- Keeps hands and thrown soil away from a running rubber track. One on each side of the robot, 200 a year.
- Datum: midway between the first and last road wheels for x (rearward), hull middle for y (outward); z over the ground.
- Hull standoffs, M4, end at y = 148.5: x = -120, 0, 120 at z = 133, and x = -195, -85, 25, 135 at z = 95. Both sides of the hull have the same x positions.
- Track: y = 174 to 254, x = -301 to 313 with its adjustment; its top rises from z = 152 in front to 167 at the rear.
- 15 mm posts cross from hull to track frame at (x, z) = (-67, 116), (46, 116) and along z = 68.
- A gearmotor of 57 mm diameter crosses at (-256, 107).
- A tray's edge hangs over y = 260, down to z = 173.5.
- Vehicle limit: y = 300.
- No working load beyond knocks. Damp.

The tray's edge is only 6.5 mm higher than the track's highest point, so a level cover has to be thin. It is 2 mm sheet of 5052-H32, laser-cut, folded and powder coated. The top is at z = 171.5, which leaves 2.5 mm over the track and 2 mm under the tray. Half a degree of scatter in the inner fold moves the outer edge, 110 mm away, by 1 mm up or down, and both gaps take that. A top at z = 173 would leave only 0.5 mm under the tray, and the same scatter would lift it against the tray.

The outer skirt drops to z = 147 and stands 4 mm off the belt's edge. It and the sloped tips stiffen the top, which hangs from its inner side alone.

The track runs in under the tips through a mouth of 22 mm at the rear and 35 mm in front, which narrows to 2.5 mm and can draw fingers in. Each tip therefore has two holes for M4 clinch nuts, which hold a plate across the track's width. The plate is a piece of its own and is asked of the track frame's designer: 2 mm sheet, 108 mm wide and folded square, with one leg of 35 mm on the tip's slope and one of 38 mm turned in toward the tread, both measured inside. Two slots of 4.5 x 21 mm, 70 mm apart, run up the first leg from 10 mm off the other. They let one plate fit both ends, and it is set 4 mm off the tread whenever the track is tensioned. Without the plates the mouths are open, and the robot mustn't run near people.

Below z = 147 the side is open, so hands aren't kept off the track there, nor from behind the plates. A deeper skirt would cover both rows of screws, which are driven from outside, and it could never reach the ground that the track runs on. A warning sign for crushed hands, 18 mm high, is stuck on the outer skirt near each end. A sign holds no hand back: whether it is enough, or the track frame gets a side guard of its own, is for the lead engineer to choose.

The inner skirt reaches down to z = 88 to take both rows of screws. It is notched with 2.5 mm round the upper posts and cut back at its ends for the gearmotor.

The lower screws aren't symmetric about the middle. Each hole therefore has a twin, as has each notch, and one piece serves both sides, turned end for end. That makes 11 holes for seven screws. Edges are broken by 0.2 mm for hands.

CAD program (build123d, mm):

```python
"""Fender."""

from collections import defaultdict
from functools import cache
from build123d import *

SHEET, BEND_R = 1.5, 1.5
SHEET_BREAK = 0.2
FENDER_T, FENDER_Z, FENDER_LOW, FENDER_IN, FENDER_OUT, FENDER_TOP_X, FENDER_TIP_X = 2, 171.5, 147, 150.5, 260, 299, 326
APRON_X, APRON_Z = 205, 88  # the fender's inner skirt
TIP_NUTS, TIP_NUT_HOLE = [(-35, 10), (35, 10)], 5.4  # M4 clinch nuts for the plate on each tip: across from its middle, and up the slope from its edge
STIFFENER_X = (-67, 46)
CLEAR = {2.5: 2.9, 3: 3.4, 4: 4.5, 5: 5.5, 6: 6.6, 8: 9}
BELT_T = 6
TREAD_H = 3
WHEEL_X = (-165, -55, 55, 165)
WHEEL_D = 58
WHEEL_Z = BELT_T + TREAD_H + WHEEL_D / 2
ARM_BACK = 41
ARM_DROP = 30
PIVOTS = [(x - ARM_BACK, WHEEL_Z + ARM_DROP) for x in WHEEL_X]
UPPER_POSTS = [(x, 116) for x in STIFFENER_X]
WINDOWS = [(x + 11, z + 27) for x, z in PIVOTS]
FENDER_SCREWS = [(x, 133) for x in (-120, 0, 120)] + WINDOWS  # the lower row is reached from outside, through openings in the track frame's plates


def outline(points, plane=Plane.XY):
    """A closed sketch through points; a third number rounds that corner."""
    with BuildSketch() as sketch:
        turn = sum(a[0] * b[1] - a[1] * b[0] for a, b in zip(points, points[1:] + points[:1]))
        Polygon(*[p[:2] for p in (points if turn > 0 else points[::-1])], align=None)
        for x, y, r in [p for p in points if len(p) > 2 and p[2]]:
            fillet(sketch.vertices().sort_by_distance((x, y, 0))[0], r)
    return plane * sketch.sketch


def folded(points, plane, t=SHEET, r=BEND_R):
    """Section of a bent sheet: points run along one skin, the metal lies to their left; a third number is that bend's inner radius."""
    path = [Vector(*p[:2]) for p in points]
    ways = [(b - a).normalized() for a, b in zip(path, path[1:])]
    skin, other = [], []
    for p, given, a, b in zip(path, points, ways[:1] + ways, ways + ways[-1:]):
        q = p + Vector(-a.Y - b.Y, a.X + b.X) * (t / (1 + a.dot(b)))
        inner, turn = given[2] if len(given) > 2 else r, a.cross(b).Z
        radii = (0, 0) if abs(turn) < 1e-9 else (inner + t, inner) if turn > 0 else (inner, inner + t)
        skin.append((p.X, p.Y, radii[0]))
        other.append((q.X, q.Y, radii[1]))
    return outline(skin + other[::-1], plane)


def cut_edges(sheet):
    """The edges along a sheet piece's outline, on both skins, which the brushes reach; the short notches beside its bends are left out."""
    owners = defaultdict(list)
    for face in sheet.faces():
        for edge in face.edges():
            owners[edge].append(face)
    skins = list(sheet.faces().sort_by(SortBy.AREA)[-2:])
    for face in skins:
        skins += [f for e in face.edges() for f in owners[e] if f not in skins and f.normal_at(e @ 0.5).dot(face.normal_at(e @ 0.5)) > 0.999]
    return [e for e, faces in owners.items() if sum(f in skins for f in faces) == 1 and not e.is_closed and e.length > 3 * SHEET]


def drill(points, d, z0, z1, plane=Plane.XY, mode=Mode.SUBTRACT):
    """Holes (or, added, pins) of diameter d at points of plane, between two levels over it."""
    with Locations(*[plane * Pos(x, y, (z0 + z1) / 2) for x, y in points]):
        Cylinder(d / 2, abs(z1 - z0), mode=mode)


def side(y):
    """The plane at y with x to the right and z up; it looks toward -y."""
    return Plane.XZ.offset(-y)


@cache
def make_fender(brushed=True):
    """Drawn on the right side; turned end for end, it serves on the left, so each of its screw holes has a twin."""
    t, flat, bent = FENDER_T, FENDER_TOP_X - 2, 2 * FENDER_T
    low, (near, far), over = FENDER_Z - bent, sorted(abs(x) for x in STIFFENER_X), UPPER_POSTS[0][1] + 10
    tips = [(-flat - 2, low), (1 - FENDER_TIP_X, FENDER_LOW + 1), (1 - FENDER_TIP_X, FENDER_LOW)]
    apron = tips + [(-APRON_X - 20, FENDER_LOW), (-APRON_X, APRON_Z, 4), (-far - 10, APRON_Z, 2), (-far - 10, over, 5), (10 - near, over, 5), (10 - near, APRON_Z, 2)]
    whole = lambda half: half + [(-p[0], *p[1:]) for p in half[::-1]]
    with BuildPart() as fender:
        extrude(folded([(FENDER_OUT, low - 5), (FENDER_OUT, FENDER_Z), (FENDER_IN - t, FENDER_Z), (FENDER_IN - t, low - 5)], Plane.YZ, t, t), flat - 1.5, both=True)
        extrude(folded([(FENDER_TIP_X, FENDER_LOW + 1), (FENDER_TOP_X, FENDER_Z), (-FENDER_TOP_X, FENDER_Z), (-FENDER_TIP_X, FENDER_LOW + 1)],
                       side(FENDER_OUT - bent - 0.5), t, t), FENDER_OUT - FENDER_IN - 2 * bent + t - 1)
        extrude(outline(whole(tips), side(FENDER_OUT)), t)
        extrude(outline(whole(apron), side(FENDER_IN)), t)
        drill(FENDER_SCREWS + [(-x, z) for x, z in WINDOWS], CLEAR[4] + 0.5, -FENDER_IN, t - FENDER_IN, Plane.XZ)
        for s in (-1, 1):  # square to each tip's slope
            slope = Plane((s * FENDER_TIP_X, (FENDER_IN + FENDER_OUT) / 2, FENDER_LOW + 1), (0, s, 0), (s * (FENDER_Z - FENDER_LOW - 1), 0, FENDER_TIP_X - FENDER_TOP_X))
            drill(TIP_NUTS, TIP_NUT_HOLE, -t - 1, 1, slope)
        if brushed:
            chamfer(cut_edges(fender.part), SHEET_BREAK)
    return fender.part


result = make_fender()
```
